A camera block pans 110° each way between the two cheeks of a fork. Its lower pivot must also let the camera's cable in, with a plug 5 mm in diameter already fitted. This pivot isn't driven.

All distances run outwards from the middle of the block.
- Block: a 9 mm bore from 15.5 to 18.3 mm, then 10 mm up to its face at 24.7. An M4 set screw enters the 10 mm bore from the side at 21 mm.
- Fork: a 10.05 mm bore from 25 to 27.7 mm, then a 6800 bearing (10 × 19 × 5) at 28.5 to 33.5 mm.
- A cover closes the fork at 37.5 mm; leave 2 mm below it for the cable.

The pivot goes in from outside. Sewage at up to 10 m depth reaches the gap between block and fork and the set screw's hole; neither interior may get wet. Weight carried: 11 N. 200 a year.

Water can enter at two places, so the pivot has two O-rings. One at 25.7 to 27.7 mm seals against the fork's bore while panning. The other, near the tip at 16.1 to 17.4 mm, seals in the block beyond the set screw's hole.

That tip is stepped down to 8.97 mm. Its ring can then pass the edge of the screw hole in the 10 mm bore without being cut.

A 5.5 mm bore lets the plug through. It leaves about 1 mm of wall under the O-ring grooves, ample for 11 N. The set screw presses on a flat 4.3 mm from the axis, so the pivot turns with the block.

A 12.5 mm collar, 1 mm thick, rests on the bearing's inner ring and leaves 3 mm below the cover. The part is turned from 316 stainless, which stands up to sewage, and the flat is milled.

CAD program (CadQuery, mm):

```python
"""Wire trunnion."""

import cadquery as cq

RING_GROOVE_W, RING_GROOVE_DEEP = 2, 1.15  # radial grooves for 1.5 cord
THIN_GROOVE = (1.3, 0.75)  # the same for 1 cord
B6800 = (10, 19, 5)
SLIP = 0.03
CHEEK_FLOOR = 33.5
TRUNNION_D, TRUNNION_TIP, TRUNNION_GROOVES, TRUNNION_SET, TRUNNION_FLAT, WIRE_BORE = 10, 15, (16.1, 25.7), 21, 4.3, 5.5
TRUNNION_FLAT_L, TRUNNION_TIP_D, TRUNNION_STEP = 4.2, 9, 18.3  # the smaller tip takes its O-ring past the set screw's hole


def section(*corners):
    """The half section of a turned piece about z, from (diameter, z) corners."""
    return cq.Workplane("XZ").polyline([(d / 2, z) for d, z in corners]).close()


def ring_groove(d, z, width=RING_GROOVE_W, deep=RING_GROOVE_DEEP):
    """The corners of an O-ring groove in a shaft, from z upward."""
    return (d, z), (d - 2 * deep, z), (d - 2 * deep, z + width), (d, z + width)


def trunnion_shank():
    """From the tip in the camera block to the shoulder on the bearing; z counts outwards from the middle of the block."""
    d, tip, step, bearing = TRUNNION_D - SLIP, TRUNNION_TIP_D - SLIP, TRUNNION_STEP + 0.1, CHEEK_FLOOR - B6800[2]
    return (
        (tip - 2 * 0.3, TRUNNION_TIP), (tip, TRUNNION_TIP + 0.3),
        *ring_groove(tip, TRUNNION_GROOVES[0], *THIN_GROOVE),
        (tip, step), (d - 2 * 0.2, step), (d, step + 0.2),
        *ring_groove(d, TRUNNION_GROOVES[1]),
        (d, bearing - 0.3), (TRUNNION_D, bearing), (TRUNNION_D, CHEEK_FLOOR), (12.5, CHEEK_FLOOR),
    )


def trunnion_flat():
    return (
        cq.Workplane("XY")
        .box(TRUNNION_D, TRUNNION_D, TRUNNION_FLAT_L, centered=(False, True, True))
        .translate((TRUNNION_FLAT, 0, TRUNNION_SET))
    )


trunnion = (
    section(
        (WIRE_BORE, TRUNNION_TIP + 0.4), (WIRE_BORE + 2 * 0.4, TRUNNION_TIP),
        *trunnion_shank(),
        (12.5, CHEEK_FLOOR + 1 - 0.2), (12.5 - 2 * 0.2, CHEEK_FLOOR + 1),
        (WIRE_BORE + 2 * 1.5, CHEEK_FLOOR + 1), (WIRE_BORE, CHEEK_FLOOR + 1 - 1.5),
    )
    .revolve(360, (0, 0, 0), (0, 1, 0))
    .cut(trunnion_flat())
)

result = trunnion
```
